The deck closes the top of a robot arm's base and holds the servo that turns the arm.

From the deck's middle, four M3 posts stand at ±38 mm in x and y. The servo lies on its back with its axis at x = −29.5 mm and its foot toward +x. Its back has a boss 12 mm across and 3.5 mm high on the axis. Behind that come two plug sockets and two cable hooks, 3 mm high, which lie 13 to 31.3 mm from the axis and up to 10 mm to each side. M2 nuts sit in its flanges 6.5, 14.5, 22.5 and 30.5 mm behind the axis, in rows 27 mm apart.

A lead with a 9.4 x 3.6 mm plug comes up from the board below, beside the servo. A screwdriver must reach terminal screws at (30.5, 16.5) and (30.5, 23.5). The board's own four M3 cap screws lie at ±30.5 mm in x and y. The arm tips the servo with up to 1.5 N m. Yearly need: 2,000.

The servo should lie flat, so everything on its back has to sink into the deck. Sheet of 4.5 mm is deeper than the 3.5 mm boss and the 3 mm hooks. A 12.5 mm hole takes the boss, and a 20.6 x 20.8 mm window takes plugs and hooks. That leaves 2 mm of sheet between the window and each row of screws.

All eight flange nuts are used. At 1.5 N m a row of four pulls 1,500 / 27 = 56 N, or 14 N a screw.

A 43 x 5.5 mm slot on each side lets the 3.6 mm thick plug through and gives the lead room to move as the arm turns. Two 3.4 mm holes lie over the terminal screws. Four more lie over the board's screws and let their 2.5 mm key through. The posts stand in corner lobes that bring the deck to 100 mm square.

It is ABS, laser-cut. The 2.2 mm servo holes are only half as wide as the sheet is thick, so they are drilled in a jig to stay straight.

The part in FreeCAD (millimetres):

```python
"""Upper deck."""

import FreeCAD as App
import Part
from FreeCAD import Vector

GRID = 8  # pitch of the servo's flange holes
M2_HOLE = 2.2
M3_HOLE = 3.4
SIDES = (-1, 1)
FLANGE_ROW = 13.5
FLANGE_HOLES = [6.5 + GRID * k for k in range(4)]
BOSS_PLAY = 0.25
HOOK_PLAY = 0.4
BOSS_D = 12
SOCKET_AT = 15
HOOK_X = (4.5, 10)
PLUG_T = 3.6
BASE_X = 29.5  # middle of the base, behind the yaw axis
PLATE_T = 4.5
PLATE_HALF = 43
DECK_LOBE, DECK_LOBE_FLAT, DECK_NECK = 50, (28, 39), 21.5
DECK_SLOT_Y, DECK_SLOT_L, DECK_SLOT_W = 32, 43, 5.5
TERMINAL_HOLES = (16.5, 23.5)  # a screwdriver reaches the supply terminal through them
WINDOW_R, HOOK_WINDOW_END = 0.5, 32  # cut-outs for a servo's plugs and hooks
POST_AT = 38
BOARD_HOLE_AT = 30.5


def corners(at):
    return [(sx * at, sy * at) for sx in SIDES for sy in SIDES]


def both_halves(points):
    """An outline from its half on +y, which runs from -x to +x."""
    return [(x, -y) for x, y in points] + points[::-1]


def hole(x, y, radius):
    return Part.makeCylinder(radius, PLATE_T, Vector(x, y, 0))


def slot(y, length, width):
    r = width / 2
    h = length / 2 - r
    wire = Part.Wire([
        Part.LineSegment(Vector(-h, y - r, 0), Vector(h, y - r, 0)).toShape(),
        Part.Arc(Vector(h, y - r, 0), Vector(h + r, y, 0), Vector(h, y + r, 0)).toShape(),
        Part.LineSegment(Vector(h, y + r, 0), Vector(-h, y + r, 0)).toShape(),
        Part.Arc(Vector(-h, y + r, 0), Vector(-h - r, y, 0), Vector(-h, y - r, 0)).toShape(),
    ])
    return Part.Face(wire).extrude(Vector(0, 0, PLATE_T))


DECK_SERVO_HOLES = [(x - BASE_X, s * FLANGE_ROW) for x in FLANGE_HOLES for s in SIDES]

a, b = DECK_LOBE_FLAT
lobe = [(PLATE_HALF, DECK_NECK), (DECK_LOBE, a), (DECK_LOBE, b), (b, DECK_LOBE), (a, DECK_LOBE), (DECK_NECK, PLATE_HALF)]
window = (SOCKET_AT - PLUG_T, HOOK_WINDOW_END)

outline = [Vector(x, y, 0) for x, y in both_halves([(-x, y) for x, y in lobe] + lobe[::-1])]
deck = Part.Face(Part.makePolygon(outline + outline[:1])).extrude(Vector(0, 0, PLATE_T))

screw_holes = corners(POST_AT) + corners(BOARD_HOLE_AT) + [(BOARD_HOLE_AT, y) for y in TERMINAL_HOLES]
cuts = [hole(x, y, M3_HOLE / 2) for x, y in screw_holes]
cuts += [slot(s * DECK_SLOT_Y, DECK_SLOT_L, DECK_SLOT_W) for s in SIDES]
cuts.append(hole(-BASE_X, 0, BOSS_D / 2 + BOSS_PLAY))  # the servo's boss

half_width = HOOK_X[1] + HOOK_PLAY
opening = Part.makeBox(window[1] - window[0], 2 * half_width, PLATE_T, Vector(window[0] - BASE_X, -half_width, 0))
upright = [e for e in opening.Edges if e.BoundBox.ZLength > PLATE_T / 2]
cuts.append(opening.makeFillet(WINDOW_R, upright))  # its plugs and hooks

cuts += [hole(x, y, M2_HOLE / 2) for x, y in DECK_SERVO_HOLES]

result = deck.cut(cuts)
Part.show(result)
```
